The ratings of a blue 32 A mains plug must be readable on its shroud for the product's life, outdoors in rain and sun, from -25 to +40 °C. Please design the label blank that carries the print; we need 30,000 a year.

Measured from the shroud's mouth, a smooth cylindrical waist, 55 mm across, runs from 14 to 44 mm. On both sides of it the shroud is wider, up to 57.3 mm across, and that size slides into the wall socket, so nothing on the waist may stand out further. The label's middle is a quarter turn from the shroud's key. All of the print should be readable from one side, without turning the plug.

The waist protects the label if it is thin. It lies 1.15 mm below the sliding surface ((57.3 - 55) / 2), so a 0.2 mm film stays well clear of the socket. I choose PET, which doesn't soften in rain as paper does, with adhesive on its back. Plain PET would not last in the sun, though: over the years it yellows and turns brittle, and ordinary print fades. The film is therefore a UV-stabilised outdoor grade, 0.2 mm thick with its adhesive, and is printed with lightfast ink.

It is die-cut flat and laid round the shroud. Bent to 27.5 mm radius, the film stretches by only about 0.4% (0.1 / 27.6), so it has little urge to spring off.

The label covers 56° of the waist, about 27 mm. Its ends are then turned only 28° from the reader, and the print there still shows at 88% of its width. It is 21 mm high, from 17.5 to 38.5 mm, which leaves at least 3.5 mm to either end of the waist for placing it by hand. The corners have a radius of 1.5 mm, because sharp ones lift first.

The part in FreeCAD (millimetres):

```python
"""Plug label."""

import FreeCAD as App
import Part
from FreeCAD import Vector

LABEL_T = 0.2  # UV-stabilised outdoor PET with its adhesive, for lightfast ink
SHROUD_WAIST = 55
PLUG_LABEL_Z, PLUG_LABEL_H, PLUG_LABEL_ARC, PLUG_LABEL_R = 28, 21, 56, 1.5

base = Vector(0, 0, PLUG_LABEL_Z - PLUG_LABEL_H / 2)
axis = Vector(0, 0, 1)
outer = Part.makeCylinder(SHROUD_WAIST / 2 + LABEL_T, PLUG_LABEL_H, base, axis, PLUG_LABEL_ARC)
inner = Part.makeCylinder(SHROUD_WAIST / 2, PLUG_LABEL_H, base, axis, PLUG_LABEL_ARC)
label = outer.cut(inner).rotated(Vector(0, 0, 0), axis, -90 - PLUG_LABEL_ARC / 2)

# round the four corners, whose edges run through the label's thickness
corners = [e for e in label.Edges if e.Length < 2 * LABEL_T]
label = label.makeFillet(PLUG_LABEL_R, corners)

result = label
Part.show(result)
```
